A 12 V battery of 151 × 65 × 94 mm and 2.1 kg needs a housing, welded to the outside of a glass lifter's steel frame. It lies with its 151 mm along the frame and its 94 mm outward, and must stay put while the lifter turns and tilts. Foam holds it: 9 mm at each end, and 7 mm between battery and lid. A shelf and the terminals need about 27 mm between the battery and the wall at the frame. The lid has two tongues, 20 mm wide and 1.5 mm thick, at 50 mm to each side of the middle on its outer edge. Two M4 screws hold it 9 mm from the frame, 70 mm to each side. It also carries the cable's gland and the fuse holder. A hand rail passes 167 mm out from the frame. It is an outdoor product, with 600 boxes a year.

Adding up the contents gives the size: 151 + 2 × 9 plus two walls is 172 mm long, and 94 mm of battery, 27 mm at the frame side and two walls make about 124 mm. That stays 43 mm inside the hand rail. The lid rests 73.5 mm above the outer face of the floor, which leaves the foam its 7 mm.

The box is one laser-cut blank of 1.5 mm DC01, folded up on four sides and welded at the corners. The outer wall stands 6 mm above the lid's seat and has two slots, 20.6 × 2.1 mm, for the tongues. The lid hooks in there and needs screws at one edge only. These go into two 20 mm tabs, folded in from the wall at the frame, with holes for clinch nuts.

The end walls stop 2 mm below the lid, so it seats on the tabs and not on a cut edge. The floor has a slot of 103 × 30 mm.

The part in build123d (millimetres):

```python
"""Battery box. Its four corners are welded shut, but drawn open as folded"""

from build123d import *

SHEET, BEND_R, CORNER_GAP = 1.5, 1.5, 0.2
FOLD = SHEET + BEND_R
RETURN = 18
LAP = 20
LAP_DROP = 2
SCREW_EDGE = 9
CLINCH_HOLE = 5.4
CELL_BOX_W, CELL_BOX_L, SLOT_L, SLOT_W = 124, 172, 103, 30
CELL_BOX_H = 73.5
LID_SCREWS = [(SCREW_EDGE, side * 70) for side in (-1, 1)]
LID_TAB_W = 20
TONGUES, TONGUE_W, TONGUE_PLAY, LIP_H = (-50, 50), 20, 0.3, 6  # the lid's outer end hooks into the box's wall
ON_FLOOR = (Align.CENTER, Align.CENTER, Align.MIN)


def fold_section(plane, start, end, height, legs=None, returns=(0, 0), t=SHEET, r=BEND_R):
    """Sheet folded into a channel from start to end; each leg ends at its own height, or is turned in at the top."""
    width, legs = end - start, legs or (height, height)
    tall = height if any(returns) else height + 2 * (t + r)
    with BuildSketch(plane) as section:
        with Locations(((start + end) / 2, tall / 2)):
            RectangleRounded(width, tall, r + t)
            RectangleRounded(width - 2 * t, tall - 2 * t, r, mode=Mode.SUBTRACT)
        for edge, inward, leg, turned_in in zip((start, end), (1, -1), legs, returns):
            with Locations((edge + inward * turned_in, tall / 2 if turned_in else leg)):
                Rectangle(width / 2, tall, align=(Align.MIN if inward > 0 else Align.MAX, Align.MIN), mode=Mode.SUBTRACT)
    return section.sketch


def angle_section(edge, heel, lap=LAP):
    """Sheet that lies on z = 0 from its edge to the heel, where a lap is folded down."""
    inner = heel - SHEET if heel > edge else heel + SHEET
    with BuildSketch(Plane.XZ) as section:
        Polygon((edge, 0), (inner, 0), (inner, SHEET - lap), (heel, SHEET - lap), (heel, SHEET), (edge, SHEET), align=None)
        fillet(section.vertices().sort_by_distance((heel, SHEET, 0))[0], FOLD)
        fillet(section.vertices().sort_by_distance((inner, 0, 0))[0], BEND_R)
    return section.sketch


TONGUE_SLOTS = [(y, CELL_BOX_H + SHEET / 2) for y in TONGUES]
TONGUE_SLOT = (TONGUE_W + 2 * TONGUE_PLAY, SHEET + 2 * TONGUE_PLAY)

inner, outer, wide = CELL_BOX_H - LAP_DROP - FOLD, CELL_BOX_H + LIP_H, CELL_BOX_L - 2 * (SHEET + CORNER_GAP)
with BuildPart() as part:
    extrude(fold_section(Plane.XZ, 0, CELL_BOX_W, outer, (inner, outer)), CELL_BOX_L / 2 - FOLD, both=True)
    extrude(fold_section(Plane.YZ.offset(FOLD), -CELL_BOX_L / 2, CELL_BOX_L / 2, CELL_BOX_H - LAP_DROP), CELL_BOX_W - 2 * FOLD)
    with Locations((CELL_BOX_W / 2, 0, FOLD + 1)), GridLocations(0, CELL_BOX_L - SHEET, 1, 2):
        Box(CELL_BOX_W, SHEET, CELL_BOX_H - LAP_DROP - FOLD - 1, align=ON_FLOOR)
    for x, top in ((SHEET / 2, inner), (CELL_BOX_W - SHEET / 2, outer)):
        with Locations((x, 0, FOLD + 1)):
            Box(SHEET, wide, top - FOLD - 1, align=ON_FLOOR)
    tab = extrude(angle_section(RETURN, 0, CELL_BOX_H - inner), LID_TAB_W / 2, both=True, mode=Mode.PRIVATE)
    with Locations(*[(0, y, CELL_BOX_H - SHEET) for _, y in LID_SCREWS]):
        add(tab)
    with BuildSketch(Plane.XY.offset(CELL_BOX_H)), Locations(*LID_SCREWS):
        Circle(CLINCH_HOLE / 2)
    extrude(amount=-SHEET, mode=Mode.SUBTRACT)
    with BuildSketch(), Locations((CELL_BOX_W / 2, 0)):
        SlotOverall(SLOT_L, SLOT_W, rotation=90)
    extrude(amount=SHEET, mode=Mode.SUBTRACT)
    with BuildSketch(Plane.YZ.offset(CELL_BOX_W)), Locations(*TONGUE_SLOTS):
        Rectangle(*TONGUE_SLOT)
    extrude(amount=-SHEET, mode=Mode.SUBTRACT)

result = part.part
```
